When one wheel of a leg's bogie drops off an edge, the bogie must come to rest after rocking 10° either way, and the other wheel then carries 4.25 kN on each side. The stop sits on the inner face of the leg's side plate, whose top edge is 35.5 mm above the pivot; nothing may stand above that edge. The bogie's 10 mm side link runs 0.5 mm from the plate, the wheels 12.5 mm from it; the axles are 46 mm from the pivot, and at full rock the link's upper edge lies level, 23.5 mm above the pivot, out to 62 mm from it. Design for 800 a year.

A stop far from the pivot sees the least force, so I put one pad over each axle, 46 to 60 mm out. The force there is 4.25 × 45.3 / 53 = 3.6 kN. The pads' faces are 12 mm below the plate's top, exactly where the link lies level, so they meet flat. At 8 mm thick the stop covers 7.5 mm of the link and clears the wheel by 4.5 mm; the pressure is 3,600 / (14 × 7.5) = 34 MPa.

Both pads hang from one strip, 168 mm long and 6 mm high, laser-cut from S355. The strip runs 24 mm past each pad to give weld length. It is welded along the top, dressed flush, and by 4 mm fillets below, which follow the 4 mm radii at the pads. The shape is symmetrical, so it can't be fitted the wrong way round.

The part in CadQuery (millimetres):

```python
"""Bogie stop, as fitted. Z = 0 is the side plate's top edge, 35.5 above the pivot; X = 0 is over the pivot. Welded to the side plate along the top, 2 deep and dressed flush, and by 4 mm fillets below that end 2 above the pads' faces."""

import cadquery as cq

BOGIE_PITCH = 92
ROCK_STOP_L = 168
ROCK_STOP_H = 6
ROCK_STOP_T = 8
ROCK_PAD_L, ROCK_PAD_H, ROCK_PAD_R = 14, 12, 4  # a pad over each axle

end, near = ROCK_STOP_L / 2, BOGIE_PITCH / 2
far = near + ROCK_PAD_L
half = [(near, -ROCK_STOP_H), (near, -ROCK_PAD_H), (far, -ROCK_PAD_H), (far, -ROCK_STOP_H), (end, -ROCK_STOP_H), (end, 0)]
stop = (
    cq.Workplane("XZ")
    .polyline(half + [(-x, z) for x, z in half[::-1]])
    .close()
    .extrude(ROCK_STOP_T / 2, both=True)
    .edges("|Y")
    .edges(cq.selectors.BoxSelector((-far - 1, -1, -ROCK_STOP_H - 1), (far + 1, 1, -ROCK_STOP_H + 1)))
    .fillet(ROCK_PAD_R)
)

result = stop
```
